On a robot arm's base, a sliding dog and a crushable tube stop the turret after half a turn either way. This piece guides the dog and holds the tube.
- Datum: the base's milled seat; y = 0 at the dog's middle position.
- Dog: foot 40 mm wide and 7 high, body 26 wide, both from y = −11 to 45 with 2 mm corners. It slides 36 mm either way, then 54 mm more as the tube is crushed, and must not lift out. The turret strikes it 39 to 53 above the seat.
- Tube with its end plates: 104 long, 41 wide, 35 high, starting at y = 81, axis 21 above the seat. The dog pushes one end; an M16 screw with a 24 mm head pulls the other.
- Blow: 108 kN along y, either way.
- Seat: 81 wide, from y = −108.5. It has a cross groove 30.2 long and 8.5 deep, centred on y = 200, and M8 threads at x = ±30, y = −86, −44, −2, 40, 112 and 154. The corners of seat and groove have a radius of 11.
- The turret passes 39 above the seat.
- 300 a year.

The blow decides the fixing. Twelve M8 screws at about 30 kN grip with only 12 × 30 × 0.12 = 43 kN, so a tenon 30 long and 8 deep fills the groove and takes the rest.

I mill the rail from C45 bar, 80 wide and 338 long. It is 36 high all along, which encloses the tube, leaves a lip of 28.8 mm over the dog's foot and still passes 3 mm under the turret.

The window is 43 wide. Its corners are relieved sideways, so that the end plates lie flat on the shoulders. A slot through the far end lets the screw's head pass.

The window's walls are weakest at the screws' counterbores: 108 kN on 374 mm² is 289 MPa when the screw pulls. That is close to yield and needs a test.

The rail must hold the dog down to the end of a blow. The turret strikes 25 mm above the tube's axis and tips the dog with 108 × 0.025 = 2.7 kN m, which lifts one end of its foot. With a foot of 56 mm only 2 mm would still be under the lip when the dog has pushed the tube in by 54 mm: at least 48 kN on 27 mm² is about 1,800 MPa.

So I ask the dog's designer for a tail 15 mm longer, to y = 60. I ask the base's designer to move the groove out by as much, to y = 215, and the last four threads to y = 127 and 169, with the seat under them. The rail is drawn to suit and fits only with both changes. Its window starts at y = 96, and the tube, its end plates and the screw move out with it. Now 17 mm of the foot stay covered. They lie some 60 mm from the foot's other end, so the lift is 2.7 / 0.06 = 45 kN, and on 231 mm² that is 195 MPa.

This lift also sets the height along the dog's way. Each side of the lip takes 22.5 kN about 4 mm from its root, over some 25 mm of length. Beside a counterbore 14 mm of that have a wall of only 2.3 mm behind them, which leaves 11 mm. A rail 16 high would have a lip of only 8.8 mm: 22,500 × 4 × 6 / (11 × 8.8²) is about 630 MPa. The lip of 28.8 mm brings that down to about 59.

The slot's closed end has corners of 3 mm, milled half from above and half from below to keep the cutter short. Corners of 6.5 mm would catch the dog about 2 mm before the screw has crushed the tube by its 54 mm.

CAD program (build123d, mm):

```python
"""Stop rail."""

import math
from collections import namedtuple
from build123d import *

ORIGIN = (0, 0)
LEAD_IN = 1  # chamfer at the mouth of a seat
PORT_D = 10
PORT_PITCH = 1
PORT_THREAD = 10
Thread = namedtuple("Thread", "pitch clear head key")
M = {3: Thread(0.5, 3.4, 5.5, 2.5), 4: Thread(0.7, 4.5, 7, 3), 5: Thread(0.8, 5.5, 8.5, 4), 6: Thread(1, 6.6, 10, 5),
     8: Thread(1.25, 9, 13, 6), 10: Thread(1.5, 11, 16, 8), 12: Thread(1.75, 13.5, 18, 10), 16: Thread(2, 17.5, 24, 14)}
STOP_TRAVEL, DOG_PLAY = 36, 0.4
DOG = (26, 22)
DOG_TAIL = 60  # asked of the dog's designer: 17 of its foot stay under the lip at the end of a blow
DOG_FOOT = (40, 7)
CRUSH_TUBE, CRUSH_AXIS, DRAW_SCREW = (30, 24, 80), 21, (16, 200)  # outside, bore and length; height above the seat; thread and length
THRUST_PLATE = (41, 35, 12)
RAIL_WINDOW = (DOG_TAIL + STOP_TRAVEL, DOG_TAIL + STOP_TRAVEL + CRUSH_TUBE[2] + 2 * THRUST_PLATE[2])  # y, from shoulder to shoulder
RAIL_TENON = (30, 8)
RAIL_WIDE, RAIL_Y, RAIL_HIGH = 80, (-108, RAIL_WINDOW[1] + RAIL_TENON[0]), 36  # as high along the dog's way, where the lip takes the dog's lift
WAYS = {"+X": (1, 0, 0), "-X": (-1, 0, 0), "+Y": (0, 1, 0), "-Y": (0, -1, 0), "+Z": (0, 0, 1), "-Z": (0, 0, -1)}


def polar(radius, angle, about=ORIGIN):
    return (about[0] + radius * math.cos(math.radians(angle)), about[1] + radius * math.sin(math.radians(angle)))


def grid(width, height, about=ORIGIN):
    return [(about[0] + i * width / 2, about[1] + j * height / 2) for i, j in ((1, 1), (-1, 1), (-1, -1), (1, -1))]


def turn(spot, angle, about=ORIGIN):
    """A spot given along and across a direction."""
    return polar(spot[1], angle + 90, polar(spot[0], angle, about))


def point(axis, spot, level):
    """A spot is (y, z) across X, (x, z) across Y and (x, y) across Z."""
    u, v = spot[:2]
    return {"X": (level, u, v), "Y": (u, level, v), "Z": (u, v, level)}[axis[-1]]


def across(axis, level):
    return {"X": Plane.YZ.offset(level), "Y": Plane.XZ.offset(-level), "Z": Plane.XY.offset(level)}[axis[-1]]


def facing(way, spot, level, x_way=None):
    """A place whose z points that way."""
    return Plane(point(way, spot, level), WAYS[x_way or ("+Y" if way[1] == "X" else "+X")], WAYS[way]).location


def outline(points):
    """A face through (u, v) or (u, v, corner radius)."""
    corners = [p[:2] for p in points]
    if sum(a[0] * b[1] - a[1] * b[0] for a, b in zip(corners, corners[1:] + corners[:1])) < 0:
        corners.reverse()
    with BuildSketch() as sketch:
        Polygon(*corners, align=None)
        for p in points:
            if len(p) > 2:
                fillet(sketch.vertices().sort_by_distance((p[0], p[1], 0))[0], p[2])
    return sketch.face()


def hull(rounds, grow=0):
    """A face round circles (u, v, radius), taken anticlockwise."""
    runs = []
    for (u0, v0, r0), (u1, v1, r1) in zip(rounds, rounds[1:] + rounds[:1]):
        out = math.degrees(math.atan2(v1 - v0, u1 - u0) - math.acos((r0 - r1) / math.hypot(u1 - u0, v1 - v0)))
        runs.append((polar(r0 + grow, out, (u0, v0)), polar(r1 + grow, out, (u1, v1))))
    with BuildSketch() as sketch:
        with BuildLine():
            for (start, end), (following, _) in zip(runs, runs[1:] + runs[:1]):
                Line(start, end)
                TangentArc(end, following, tangent=Vector(end) - Vector(start))
        make_face()
    return sketch.face()


def box(u, v, radius=0):
    """A rectangle between two pairs of limits."""
    return outline([(a, b, radius) if radius else (a, b) for a, b in ((u[0], v[0]), (u[1], v[0]), (u[1], v[1]), (u[0], v[1]))])


def square(width, height, radius, about=ORIGIN, angle=0):
    return outline([(*turn(p, angle, about), radius) for p in grid(width, height)])


def disc(diameter, about=ORIGIN):
    return Face(Wire.make_circle(diameter / 2, Plane((*about, 0))))


def slab(face, axis, low, high, edges=(0, 0)):
    """A face extruded between two levels, with the rims at those levels rounded."""
    with BuildPart() as part:
        extrude(across(axis, low) * face, amount=abs(high - low), dir=Vector(WAYS["+" + axis]) * math.copysign(1, high - low))
        for level, radius in zip((low, high), edges):
            if radius:
                fillet(part.edges().filter_by_position(Axis((0, 0, 0), WAYS["+" + axis]), level - 0.01, level + 0.01), radius)
    return part.part


def rod(diameter, axis, low, high, about=ORIGIN, edges=(0, 0)):
    return slab(disc(diameter, about), axis, low, high, edges)


def turned(profile, axis="Z", about=ORIGIN):
    """A solid of revolution through (radius, level) or (radius, level, corner radius)."""
    way = Vector(WAYS["+" + axis])
    side = Vector(0, -1, 0) if axis == "Z" else Vector(0, 0, -1)
    with BuildPart() as part:
        revolve(Plane(point(axis, about, 0), side, side.cross(way)) * outline(profile), Axis(point(axis, about, 0), way))
    return part.part


Seat = namedtuple("Seat", "way at d floor top core mouth", defaults=(0, None))  # a bore or a round face; core: the cast hole in it; mouth: where its lead-in lies
Pad = namedtuple("Pad", "way at size floor top")  # a rectangular face
Sink = namedtuple("Sink", "way spots d floor top")  # counterbores and spot faces
Slot = namedtuple("Slot", "way at size floor top")  # with round ends; size: length and width
Drilled = namedtuple("Drilled", "way spots d level depth reamed through chamfer", defaults=(False, True, 0))  # chamfer: at the mouth
Tap = namedtuple("Tap", "way spots d level depth through place chamfer", defaults=(False, Location(), 0))  # place: of a slanted face
Port = namedtuple("Port", "way spots level depth through", defaults=(True,))  # for grease
PAD_CORNER = 11


def sign(way):
    return 1 if way[0] == "+" else -1


def slot_outline(slot):
    with BuildSketch() as sketch:
        with Locations(slot.at):
            SlotOverall(*slot.size)
    return sketch.face()


def tap_drill(d):
    return round(d - M[d].pitch + 0.01, 1)


def cutters(feature):
    """The solids that a machined feature takes away."""
    f, axis, s = feature, feature.way[1], sign(feature.way)
    if isinstance(f, Pad):
        return [slab(square(*f.size, PAD_CORNER, f.at), axis, f.floor, f.top)]
    if isinstance(f, Seat):
        r = f.d / 2
        wall = [(r, f.top)] if f.mouth is None else [(r, f.mouth - s * LEAD_IN), (r + LEAD_IN, f.mouth), (r + LEAD_IN, f.top)]
        return [turned([(0, f.floor), (r, f.floor), *wall, (0, f.top)], axis, f.at)]
    if isinstance(f, Slot):
        return [slab(slot_outline(f), axis, f.floor, f.top)]
    if isinstance(f, Sink):
        return [rod(f.d, axis, f.floor, f.top, spot) for spot in f.spots]
    if isinstance(f, Port):
        core = (PORT_D - PORT_PITCH) / 2
        tool = turned([(0, -f.depth - (0 if f.through else 0.6 * core)), (core, -f.depth), (core, -PORT_THREAD), (PORT_D / 2, -PORT_THREAD), (PORT_D / 2, 0), (0, 0)])
        return [facing(f.way, spot, f.level) * tool for spot in f.spots]
    r, floor = f.d / 2, [(0, -f.depth - (0 if f.through else 0.3 * f.d))]
    if isinstance(f, Tap) and not f.through:
        core, deep = tap_drill(f.d) / 2, f.depth + 3 * M[f.d].pitch
        floor = [(0, -deep - 0.6 * core), (core, -deep), (core, -f.depth)]
    mouth = [(r, -f.chamfer), (r + f.chamfer, 0)] if f.chamfer else [(r, 0)]
    tool = turned([*floor, (r, -f.depth), *mouth, (0, 0)])
    place = f.place if isinstance(f, Tap) else Location()
    return [place * facing(f.way, spot, f.level) * tool for spot in f.spots]


def machined(blank, features):
    with BuildPart() as part:
        add(blank)
        for kinds in ((Seat, Pad), (Sink, Slot, Drilled, Tap, Port)):
            add([tool for feature in features if isinstance(feature, kinds) for tool in cutters(feature)], mode=Mode.SUBTRACT)
    return part.part


RAIL_HOLES = [(side * (RAIL_WIDE / 2 - 10), y) for y in (-86, -44, -2, 40, 127, 169) for side in (1, -1)]
RAIL_CORNER = 12
SLOT_CORNER = 3  # clears the dog's corners of 2 at the end of a blow
WINDOW_CORNER = 6.5
RAIL_SCREW_SEAT = 5
RAIL_CUTS = [Sink("+Z", RAIL_HOLES, 14, RAIL_SCREW_SEAT, RAIL_HIGH + 1), Drilled("+Z", RAIL_HOLES, M[8].clear, RAIL_SCREW_SEAT, RAIL_SCREW_SEAT)]
HEAD_WAY = CRUSH_AXIS - M[DRAW_SCREW[0]].head / 2 - 1  # floor of the slot that the draw screw's head passes


def rail_outline(start=RAIL_Y[0]):
    return box((-RAIL_WIDE / 2, RAIL_WIDE / 2), (start, RAIL_Y[1]), RAIL_CORNER)


def rail_slot(width, start=RAIL_Y[0] + 6, end=RAIL_WINDOW[0] + 20):
    return box((-(width + DOG_PLAY) / 2, (width + DOG_PLAY) / 2), (start, end), SLOT_CORNER)


def rail_window():
    """The room of the crush tube and its folds; its corners are relieved, so that the thrust plates lie flat on the shoulders."""
    half, (near, far), r = THRUST_PLATE[0] / 2 + 1, (RAIL_WINDOW[0] - 0.1, RAIL_WINDOW[1] + 0.1), WINDOW_CORNER
    with BuildSketch() as sketch:
        add([box((-half, half), (near, far)), *(hull([(-half, y, r), (half, y, r)]) for y in (near + r, far - r))])
    return sketch.face()


with BuildPart() as part:
    add([slab(rail_outline(), "Z", 0, RAIL_HIGH), slab(rail_outline(RAIL_WINDOW[1]), "Z", -RAIL_TENON[1], 0)])
    add([slab(rail_window(), "Z", -RAIL_TENON[1], RAIL_HIGH), slab(rail_slot(DOG[0]), "Z", 0, RAIL_HIGH), slab(rail_slot(DOG_FOOT[0] + 1), "Z", 0, DOG_FOOT[1] + DOG_PLAY / 2),
         slab(rail_slot(DOG[0], RAIL_WINDOW[1] - 20, RAIL_Y[1] + 20), "Z", HEAD_WAY, RAIL_HIGH)], mode=Mode.SUBTRACT)

result = machined(part.part, RAIL_CUTS)
```
